Holder for a 35 mm machine torch on a plasma cutting table, 20 a year. The buyer slides the torch in from above, sets its height and locks it with one hand tool.

Datum: middle of the lower edge of the carrier plate's front face; x right, y to the rear, z up.

- The carrier plate is 62 mm wide, with M5 threads at x -14 and 19, z 8.
- Torch axis: upright, at x 56, y -44.
- A fixed post passes over the holder at z 24, close beside the torch, so the holder must stay below it.
- Torch and lead weigh 3 kg. If the drive stalls on the plate, the torch pushes up with 340 N.
- Sparks, heat from the cut, frequent torch changes.

The torch stands beside and ahead of its carrier, so the clamp is an arm with a split bore. It is milled from 16 mm thick 6061-T6, which stays 8 mm under the passing post.

A foot 10 mm deep lies on the carrier under two M5 screws. A stall's 340 N bends the foot where it meets the body with about 11 N m, 25 MPa, and twists it with 13 N m, about 35 MPa. A 7 mm radius eases that corner.

The body is 50 mm wide, which leaves 7.4 mm beside the bore. These thin sides flex when a 1.6 mm slit, cut from the bore to the front, is drawn together. One M5 screw crosses it 26 mm ahead of the torch axis, through a clearance hole in the right half and into a thread in the left. Its head faces outward, where a key reaches it. A chamfer at the top of the bore guides the torch in. A bore of 35.0 mm would leave a 35 mm torch no play to slide, so it is milled to 35.15 mm, give or take 0.05; the slit takes up that play.

The part in CadQuery (millimetres):

```python
"""Torch clamp. The foot lies against the carrier plate at y = 0; a screw across the slit pinches the torch."""

import cadquery as cq

CLAMP_T, CLAMP_FOOT, CLAMP_HEEL, CLAMP_W, CLAMP_L, CLAMP_SCREWS = 16, 10, -28, 50, 78, (-14, 19)
TORCH_D, TORCH_X, TORCH_Y, SLIT, PINCH_Y = 35, 56, -44, 1.6, -70
TORCH_BORE = TORCH_D + 0.15  # 35.1 to 35.2, so that the torch slides in; the slit takes up the play
PITCH = {2: 0.4, 3: 0.5, 4: 0.7, 5: 0.8, 6: 1, 8: 1.25}
CLEAR = {3: 3.4, 4: 4.5, 5: 5.5, 6: 6.6}
LEAD_IN = 0.5


def outline(*corners):
    """A polygon, as thick as the clamp; a corner (u, v, r) is rounded."""
    shape = cq.Workplane("XY").polyline([c[:2] for c in corners]).close().extrude(CLAMP_T)
    for u, v, r in (c for c in corners if len(c) == 3):
        shape = shape.edges("|Z").edges(cq.selectors.NearestToPointSelector((u, v, CLAMP_T / 2))).fillet(r)
    return shape


def clamp_outline():
    left, right = TORCH_X - CLAMP_W / 2, TORCH_X + CLAMP_W / 2
    return outline((CLAMP_HEEL, 0), (CLAMP_HEEL, -CLAMP_FOOT, 2), (left, -CLAMP_FOOT, 7), (left, -CLAMP_L, 4), (right, -CLAMP_L, 3), (right, 0, 4))


slit = (
    cq.Workplane("XY")
    .box(SLIT, CLAMP_L, CLAMP_T, centered=(True, False, False))
    .translate((TORCH_X, TORCH_Y - CLAMP_L, 0))
)

clamp = (
    clamp_outline()
    .cut(slit)
    .copyWorkplane(cq.Workplane("XY", origin=(0, 0, CLAMP_T)))
    .pushPoints([(TORCH_X, TORCH_Y)])
    .cskHole(TORCH_BORE, TORCH_BORE + 2 * LEAD_IN, 90)
)

# screws through the foot
clamp = (
    clamp.copyWorkplane(cq.Workplane("XZ", origin=(0, -CLAMP_FOOT, 0)))
    .pushPoints([(x, CLAMP_T / 2) for x in CLAMP_SCREWS])
    .hole(CLEAR[5], CLAMP_FOOT)
)

# pinch screw: clearance up to the slit, thread beyond it
clamp = (
    clamp.copyWorkplane(cq.Workplane("YZ", origin=(TORCH_X + CLAMP_W / 2, 0, 0)))
    .pushPoints([(PINCH_Y, CLAMP_T / 2)])
    .hole(CLEAR[5], CLAMP_W / 2)
)

# A blind thread has three pitches of tap drill under it.
clamp = (
    clamp.copyWorkplane(cq.Workplane("YZ", origin=(TORCH_X - SLIT / 2, 0, 0)))
    .pushPoints([(PINCH_Y, CLAMP_T / 2)])
    .hole(5, 16)
    .pushPoints([(PINCH_Y, CLAMP_T / 2)])
    .hole(5 - PITCH[5], 16 + 3 * PITCH[5])
)

result = clamp
```
